Under each motor of a spraying drone sits its speed controller. This part covers the controller and carries the motor. Datum: the rotor's axis at the part's underside; x outward along the arm.

- Motor: sits at z = 21 on a 33.9 mm spigot, 2 mm deep, with four M4 screws at x, y = ±17 mm. Its 15.9 mm plug comes down at x = -36.
- Rotor: 104 mm across, turning from z = 27.5 upward. Under the motor, the 15 mm washer and the screw on its shaft's end turn too, down to z = 14.25.
- Controller: 135 x 47 x 13 mm, from x = -89 to 45, put in from below. Its sides lean in by 2.2° toward the top, and it has an 8.9 mm round notch about each mounting screw's axis. Two 18 mm capacitors at x = -76, y = ±10 reach z = 31.
- Mounting: four M3 screws from below, at x = -46 and 38, y = ±26.2. They pass through a 1 mm floor plate, which carries the controller and closes the underside on a bead of sealant.
- Load: 220 N upward, 10 N·m about the rotor's axis.
- Mist and hosing; each closed unit is leak-tested.
- 2,000 a year.

A closed box with a raised end, wanted 2,000 times a year, suits die casting. A380 also carries the motor: 220 N is only 55 N a screw, and 10 N·m on screws 24 mm from the axis adds 104 N sideways to each.

The box is 140 x 52 mm with 2.2 mm walls and a 3 mm roof under the motor. The capacitors stand too high for that roof, so a hood rises to z = 36 over x = -92 to -60. It begins 8 mm outside the rotor.

The controller fills the width, so the M3 screws go into lugs on the side walls. Outside, the lugs are 11 mm high and run out in cones. The outer walls have 1.5° of draft, and the room inside has 2.2°.

The 34 mm pilot bore, the plug's hole and all screw holes are machined after casting; the bore sets where the motor sits. Two M3 threads in the hood serve as leak-test ports and are then closed by screws. Powder coat keeps the mist off the metal; the bore, the plug's hole and the threads are masked, since the coat would fill the 0.1 mm of play round the spigot and the plug.

That play also means that the spigot doesn't seal: fitted dry, the motor would let hosed water run in under it and down to the controller. So it goes on a bead of neutral-cure silicone sealant round the bore, the plug's hole and the four screw holes. The bead is 2 mm thick, but 3 mm round the plug's hole, since the motor's underside slopes up there and stands 0.8 mm off the roof at the hole's outer edge. The screws are tightened while the bead is wet, so that the motor still sits on the roof at z = 21. They go in from inside, into threads that run right through the motor's base, so they get thread locker, which seals those threads too. The leak test waits until the sealant has cured. A motor that has been taken off needs a new bead and a new test.

The model, in CadQuery:

```python
"""Controller housing. z = 0 is the axis of the arm's tube; the part's underside, the brief's datum, is at z = 25."""

import math
import cadquery as cq

BOTH = (-1, 1)
PITCH = {2.5: 0.45, 3: 0.5, 4: 0.7, 5: 0.8, 6: 1.0}
CLEAR = {3: 3.4, 4: 4.5, 5: 5.5, 6: 6.6}

TUBE_OVER = 48
CLAMP_TOP = 24
FLOOR_T = 1
HOUSING_LOW = CLAMP_TOP + FLOOR_T
HOUSING_SCREWS = [(x, y * 26.2) for x in (-46, 38) for y in BOTH]
HOUSING_FROM, HOUSING_W, HOUSING_WALL, HOUSING_TOP, HOOD_TO, HOOD_TOP = -92, 52, 2.2, 46, -60, 61
HOUSING_ROOF, LUG_D, LUG_H = 3, 7.5, 11
HOUSING_DRAFT, HOOD_SCREW_X, HOOD_SCREW_Z = 1.5, -78, 48  # the screws close the ports through which the housing is leak-tested
MOTOR_SCREWS = [(x * 17, y * 17) for x in BOTH for y in BOTH]
PHASE_X = -36
PHASE_D = 16
BASE_SPIGOT_D = 34  # the motor's spigot is loose in this bore, so a bead of silicone under the motor does the sealing


def housing_body(wall=0):
    """The controller's housing with its capacitor hood; with wall, the room inside."""
    roof, draft = HOUSING_ROOF * bool(wall), 2.2 if wall else HOUSING_DRAFT
    side = [
        (HOUSING_FROM - 5, HOUSING_LOW),
        (HOUSING_FROM - 5, HOOD_TOP - wall),
        (HOOD_TO - wall - 1, HOOD_TOP - wall),
        (HOOD_TO - wall, HOUSING_TOP - roof),
        (TUBE_OVER + 5, HOUSING_TOP - roof),
        (TUBE_OVER + 5, HOUSING_LOW),
    ]
    profile = cq.Workplane("XZ").polyline(side).close().extrude(HOUSING_W, both=True)
    return (
        cq.Workplane("XY", origin=((TUBE_OVER + HOUSING_FROM) / 2, 0, HOUSING_LOW))
        .placeSketch(housing_outline(wall))
        .extrude(HOOD_TOP - HOUSING_LOW + 1, taper=draft)
        .intersect(profile)
        .edges()
        .filter(lambda edge: edge.BoundingBox().zmin > HOUSING_LOW + 1)
        .fillet(1 if wall else 2)
    )


def screw_cones(low_r, top_r, height, z=HOUSING_LOW):
    """A cone on the axis of each housing screw."""
    cone = cq.Solid.makeCone(low_r, top_r, height)
    return cq.Workplane("XY", origin=(0, 0, z)).pushPoints(HOUSING_SCREWS).eachpoint(lambda place: cone.moved(place))


def housing_room():
    """The screws' bosses stand in it as ribs, drafted from the roof."""
    return housing_body(HOUSING_WALL).cut(screw_cones(LUG_D / 2 - 0.3, LUG_D / 2 + 0.5, HOUSING_TOP - HOUSING_LOW))


def housing_outline(wall=0):
    return (
        cq.Sketch()
        .rect(TUBE_OVER - HOUSING_FROM - 2 * wall, HOUSING_W - 2 * wall)
        .vertices()
        .fillet(6 - wall)
    )


part = (
    housing_body()
    .union(screw_cones(LUG_D / 2, LUG_D / 2 - 0.5, LUG_H))
    .union(screw_cones(LUG_D / 2 - 0.5, 0.5, 3, HOUSING_LOW + LUG_H))
    .cut(housing_room())
)

# openings in the roof: motor spigot, motor screws and phase wires
part = part.cut(
    cq.Workplane("XY", origin=(0, 0, HOUSING_TOP))
    .circle(BASE_SPIGOT_D / 2)
    .pushPoints(MOTOR_SCREWS)
    .circle(CLEAR[4] / 2)
    .pushPoints([(PHASE_X, 0)])
    .circle(PHASE_D / 2)
    .extrude(-(HOUSING_ROOF + 1))
)

# M3 threads in the lugs, each with its tapping drill
for d, depth in ((3 - PITCH[3], 7 + 3 * PITCH[3]), (3, 7)):
    part = part.cut(
        cq.Workplane("XY", origin=(0, 0, HOUSING_LOW))
        .pushPoints(HOUSING_SCREWS)
        .circle(d / 2)
        .extrude(depth)
    )

# M3 threads through the hood's sides, square to the drafted walls
draft = math.radians(HOUSING_DRAFT)
for y in BOTH:
    at = (HOOD_SCREW_X, y * (HOUSING_W / 2 - (HOOD_SCREW_Z - HOUSING_LOW) * math.tan(draft)), HOOD_SCREW_Z)
    screw = cq.Plane(origin=at, xDir=(1, 0, 0), normal=(0, y * math.cos(draft), math.sin(draft)))
    part = part.cut(cq.Workplane(screw).circle(3 / 2).extrude(3.5 + 2, both=True))

result = part
```
